A polypropylene bottle tray lies on top of an instrument, directly over its electrics. This part takes spilled solvent from the tray's drain and leads it to the rear, where a hose elbow screws in. Nothing may drip on the way, even after years of hoses being pushed on and pulled off with 25 N.

Measure from the lower end of the tray's drain boss, on its axis. The boss is 15 mm across there, with a 9 mm bore, and at least 5 mm of it is free to grip. The elbow has a taper M10x1 male thread 8 mm long, sealed with PTFE tape, and a 5.5 mm bore. Its axis is horizontal, points to the rear and lies 20 mm below the boss's end; its shoulder seats 30 mm behind the boss's axis, and its hose barb points down, 20 mm further back. The part hangs through a slot in the deck, 24 mm wide, which ends 12 mm in front of that axis. Solvents include dichloromethane and hexane. Make 600 a year.

A screwed or clamped joint to the tray could loosen above the electrics, so the spout is polypropylene like the tray and is hot-plate welded to it. At 600 a year a mould isn't worth its price for a block with two holes; it is milled.

The block is 20 mm wide, 40 mm long and 32 mm high, which leaves 2 mm to the slot at the sides and front. A socket 15.2 mm wide and 2 mm deep centres it on the boss for welding. From there an 8 mm hole goes down and meets a 9 mm hole from the rear, whose mouth is cut for M10x1 over 9.5 mm, more than the elbow's 8 mm. The upright hole stops 1.5 mm above the floor of the cross hole, so the spill runs on to the rear, all but some 0.2 ml that stands below the elbow's bore. About 5 mm of wall round the thread takes the push on the hose. The weld bears it too, 50 mm from the barb: 25 N x 50 mm = 1250 N mm bends a ring 15 mm wide with a 9 mm bore at 4.3 MPa, and polypropylene yields at about 30 MPa.

The model, in build123d:

```python
"""Drain spout. The origin is on the axis of the tray's drain boss, 20 mm below the boss's end and level with the elbow's axis; the rear faces -y."""

from build123d import *

Y = Vector(0, 1, 0)
Z = Vector(0, 0, 1)
CUT = Mode.SUBTRACT
THREADS = {3: (0.5, 2.5), 4: (0.7, 3.3), 4.83: (0.794, 4.1), 5: (0.8, 4.2), 6: (1, 5), 6.35: (0.907, 5.5), 7.94: (1.058, 6.9), 10: (1, 9), 16: (1, 15)}
TOP = 548
TOP_DRAIN = Vector(-130, 0, 528)
TRAY_DRAIN_Y = 36
DRAIN_BOSS_D = 15
SPOUT_W = 20
SPOUT_Y = 6
SPOUT_SOCKET = 2


def rods(points, way, d, length, mode=Mode.ADD):
    with Locations([Plane(Vector(p), z_dir=way).location for p in points]):
        Cylinder(d / 2, length, align=(Align.CENTER, Align.CENTER, Align.MIN), mode=mode)


def holes(points, way, *steps):
    """Holes from the points along a way; each step is a diameter and a depth."""
    for d, depth in steps:
        rods(points, way, d, depth, CUT)


def pad(place, w, h, r, depth, mode=Mode.ADD, taper=0):
    with BuildSketch(Plane(place)) as outline:
        RectangleRounded(w, h, r) if 2 * r < min(w, h) else SlotOverall(max(w, h), min(w, h), rotation=90 * (h > w))
    extrude(outline.sketch, depth, mode=mode, taper=taper)


reach, rise = TRAY_DRAIN_Y - SPOUT_Y, TOP + SPOUT_SOCKET - TOP_DRAIN.Z
with BuildPart() as spout:
    pad(Pos(0, (SPOUT_W / 2 - reach) / 2, -SPOUT_W / 2), SPOUT_W, reach + SPOUT_W / 2, 1, rise + SPOUT_W / 2)
    holes([Z * rise], -Z, (DRAIN_BOSS_D + 0.2, SPOUT_SOCKET), (8, rise + 3))
    holes([Y * -reach], Y, (10, 9.5), (THREADS[10][1], reach))

result = spout.part
```
